When the user turns an oven's door handle a quarter turn clockwise, this part must pull the door in over its last 4 to 5 mm and then hold it shut without creeping back.

It sits on an 8 mm square on the spindle, 3.5 mm long. It hooks behind the round head of a fixed keeper: the head is 22 mm across, its shank 8 mm, and its axis is parallel to the spindle's and 34 mm away. With the door shut, the keeper is pulled with about 92 N.

A fixed dowel, 4 mm in diameter, stands 15 mm from the spindle's axis, on the side opposite the keeper. It must stop the part at both ends of the 90° turn. The hand should need well under 50 N at a 95 mm lever, even with the latch dry. Number needed: 1,000 a year.

One piece must drive, pull, hold and stop. I cut it from 4 mm S355 plate, which covers the spindle's square with 0.5 mm over for the nut to clamp, and bend only the ramp.

The arm reaches 27.5 mm from the axis. That hooks 4.5 mm behind the keeper's head and clears its shank by 2.5 mm. The leading 60° of the rim is bent back by 12°, so its tip starts 5 mm deeper and draws the door in as it turns. With dry friction of 0.3 the ramp asks for 92 × tan 29° × 25 mm, about 1.3 N·m, or 13 N at the hand before bearing friction.

Behind the ramp the arm is flat. There the pull runs parallel to the spindle and has no slope to turn the cam back.

On the far side the hub is cut from 17.5 mm radius down to 12.3 mm over part of its round. The two shoulders this leaves meet the dowel a quarter turn apart.

CAD program (build123d, mm):

```python
"""Latch cam. The arm points along x; the ramp leads as it turns clockwise."""

from build123d import *

SQUARE = 8
CAM_T = 4
CAM_R = 27.5
CAM_HUB = 17.5
CAM_WAIST = 12.3
CAM_W = 17
RAMP, RAMP_ARC, RAMP_FROM, RAMP_KNEE = 12, 60, 20, 2  # it draws the door in 5 over a sixth of a turn
LATCH_PIN_D = 4


def nearest(shapes, point):
    return min(shapes, key=lambda shape: (shape.center() - Vector(point)).length)


def folded(plane, points, t, width):
    """Bent sheet, centred on the plane: the metal lies left of the line through the points; inside radius t."""
    line = [Vector(p) for p in points]
    left = [(b - a).normalized().rotate(Axis.Z, 90) for a, b in zip(line, line[1:])]
    other = [p + (m + n) * (t / (1 + m.dot(n))) for p, m, n in zip(line, left[:1] + left, left + left[-1:])]
    with BuildPart() as sheet:
        with BuildSketch(plane) as section:
            Polygon(*line, *other[::-1], align=None)
            for p, q, m, n in zip(line[1:], other[1:], left, left[1:]):
                outside, inside = (p, q) if m.cross(n).Z > 0 else (q, p)
                fillet(nearest(section.vertices(), inside), t)
                fillet(nearest(section.vertices(), outside), 2 * t)
        extrude(amount=width / 2, both=True)
    return sheet.part


root = Vector(RAMP_KNEE, 0) + Vector(-RAMP_KNEE, 0).rotate(Axis.Z, RAMP)
with BuildPart() as cam:
    add(folded(Plane.YZ.offset((RAMP_FROM + CAM_R) / 2), [(2 * RAMP_KNEE, 0), (RAMP_KNEE, 0), (root.X, root.Y)], CAM_T, CAM_R - RAMP_FROM))
    with BuildSketch(Plane(Location((0, root.X, root.Y), (RAMP, 0, 0)))):
        Polygon((0, 0), (2 * CAM_R, 0), Vector(2 * CAM_R, 0).rotate(Axis.Z, -RAMP_ARC), align=None)
        Circle(CAM_R, mode=Mode.INTERSECT)
        Circle(RAMP_FROM, mode=Mode.SUBTRACT)
    extrude(amount=-CAM_T)
    with BuildSketch():
        Polygon((0, 2 * RAMP_KNEE), (CAM_R, 2 * RAMP_KNEE), (CAM_R - 3, CAM_W), (0, CAM_W), align=None)
        Circle(CAM_HUB)
        with Locations((LATCH_PIN_D / 2, -LATCH_PIN_D / 2)):  # two shoulders for the stop pin, a quarter turn apart
            Rectangle(CAM_R, CAM_R, align=(Align.MAX, Align.MIN), mode=Mode.SUBTRACT)
        Circle(CAM_WAIST)
        Rectangle(SQUARE + 0.3, SQUARE + 0.3, mode=Mode.SUBTRACT)
    extrude(amount=-CAM_T)

result = cam.part
```
